- Two of these cage a spring on a pipette's stroke rod. The lower one ends the measuring stroke by landing on a stop.
- Rod: Ø4, steel, with 0.1 mm of play all round in its guides. Clips on it, Ø7, hold the pair 23 mm apart over their outer faces.
- Spring between them: Ø10.2 outside, 0.6 wire, 48 free, 0.16 N/mm. It must push with at least 4 N while caged.
- Stop: a flat ring with a Ø8 hole, inside an Ø11.3 bore. A 0.3 mm fillet joins the two. The clip passes through the hole.
- After landing, the rod slides 10.5 mm further through the lower collar, and the upper one follows it down.
- The landing face sets the dose: 0.04 mm is 1%.
- Steam at 121 °C. 40,000 a year, two in each pipette.

The same moulding serves both ends, turned over. PEI keeps its size in steam, which the landing face needs, since 0.04 mm there is 1% of the dose. The mould parts on that face, so it comes out flat and free of draft.

The flange is Ø10.2, which clears the Ø11.3 bore and overlaps the Ø8 hole by 1.1 mm all round. It is 1.5 mm thick. Two flanges leave the spring 20 mm of the 23, so it pushes with 0.16 x 28 = 4.5 N.

The fillet round the stop limits the flange's width. The stop is flat only out to Ø10.7, 0.25 mm beyond the rim, while the collar on its rod and the rod in its guides can each sit 0.1 mm off centre. The rim therefore stays on the flat. A Ø10.6 flange would clear the bore too, but with only 0.05 mm of flat beyond it, its rim could run 0.15 mm onto the fillet and be lifted by 0.04 mm, 1% of the dose. Ø10.2 is as wide as the spring, and still carries it.

A spigot of Ø8.7 tapering to Ø8.2 centres the spring, whose inside is Ø9. It also lengthens the bore on the rod to 4.5 mm, which limits tilt. It is 3 mm high: when the rod has slid its 10.5 mm, the spring is 9.5 mm long and the two spigots are still 3.5 mm apart. The bore has 0.1 mm of clearance round the rod, opening slightly for draft.

The model, in build123d:

```python
"""Stop collar."""

from build123d import *

ROD_D = 4
COLLAR_R = 5.1  # keeps the rim off the fillet round the stop
COLLAR_T = 1.5


def profile(*points, rounds=()):
    """A half section (radius, height) to revolve; rounds are (index of a point, radius)."""
    with BuildSketch(Plane.XZ) as section:
        Polygon(*points, align=None)
        for k, radius in rounds:
            fillet(section.vertices().sort_by_distance((*points[k], 0))[0], radius)
    return section.sketch


r = ROD_D / 2 + 0.1
with BuildPart() as collar:
    revolve(profile((r, 0), (COLLAR_R, 0), (COLLAR_R - 0.03, COLLAR_T), (4.35, COLLAR_T), (4.1, COLLAR_T + 3), (r + 0.05, COLLAR_T + 3)), Axis.Z)

result = collar.part
```
